- Backs the middle of a rubber diaphragm in a regulator, on the air side (7 bar).
- Datum: the face against the diaphragm.
- A stem with a 17.4 mm shank passes through. The shank ends 1.5 mm below the datum in a shoulder that the nut underneath must not reach.
- The nut, 44.5 mm across flats, presses the washer up with about 6.4 kN.
- Opposite, above the diaphragm, is a 49 mm disc, with a PTFE facing and a gasket, 44 mm in diameter with a 17.6 mm hole, clamped between them. Outside it the rubber is free and rolls down over the washer's edge as the stem moves.
- Air that creeps up the nut's thread must not get past the diaphragm's centre hole.
- The surrounding bore is 67 mm in diameter; the stem moves 1.7 mm up and 1.5 mm down.
- 2,000 a year.

Rubber rolls over this part at every stroke, so it wants a smooth round edge and no burr. Moulded acetal gives both, and puts the sealing beads on at no extra cost.

It matches the 49 mm disc opposite, which leaves 9 mm to the bore all round. The edge toward the diaphragm has a 2 mm radius for the rubber to roll on. The thickness is 3 mm: the shank's shoulder then lies halfway down, and the nut can follow by 1.5 mm as the joint settles. An even wall also moulds without sinks.

Three ring beads, 22, 26 and 30 mm in diameter and 0.2 mm proud, bite into the rubber round the hole and keep air from creeping in along the washer's face. Air from the nut's thread comes up inside them, so the joint above the rubber has to stop it: there 6.4 kN on the gasket's 1,277 mm² gives 5 MPa on average, against 0.7 MPa of air. The 17.6 mm bore slides over the shank. The shape parts straight along its axis, so a plain two-part mould makes it.

CAD program (OpenSCAD, mm):

```openscad
// Backing washer. z = 0 is the face on the nut; the datum, against the diaphragm, is at z = 3.

$fn = 96;

STEM_HOLE = 17.6;
WASHER_T = 3;
WASHER_ROUND = 2;
GRIP_RINGS = [22, 26, 30];  // sealing beads
GRIP_R = 0.8;
GRIP_H = 0.2;
DISC_D = 49;

module washer_profile() {
    polygon(concat(
        [[STEM_HOLE / 2, 0], [DISC_D / 2, 0]],
        [for (i = [0 : $fn / 4])
            let (a = i * 360 / $fn)
            [DISC_D / 2 - WASHER_ROUND + WASHER_ROUND * cos(a),
             WASHER_T - WASHER_ROUND + WASHER_ROUND * sin(a)]],
        [[STEM_HOLE / 2, WASHER_T]]
    ));
}

module bead_profiles() {
    for (d = GRIP_RINGS)
        translate([d / 2, WASHER_T + GRIP_H - GRIP_R])
            circle(r = GRIP_R);
}

rotate_extrude()
    union() {
        washer_profile();
        bead_profiles();
    }
```
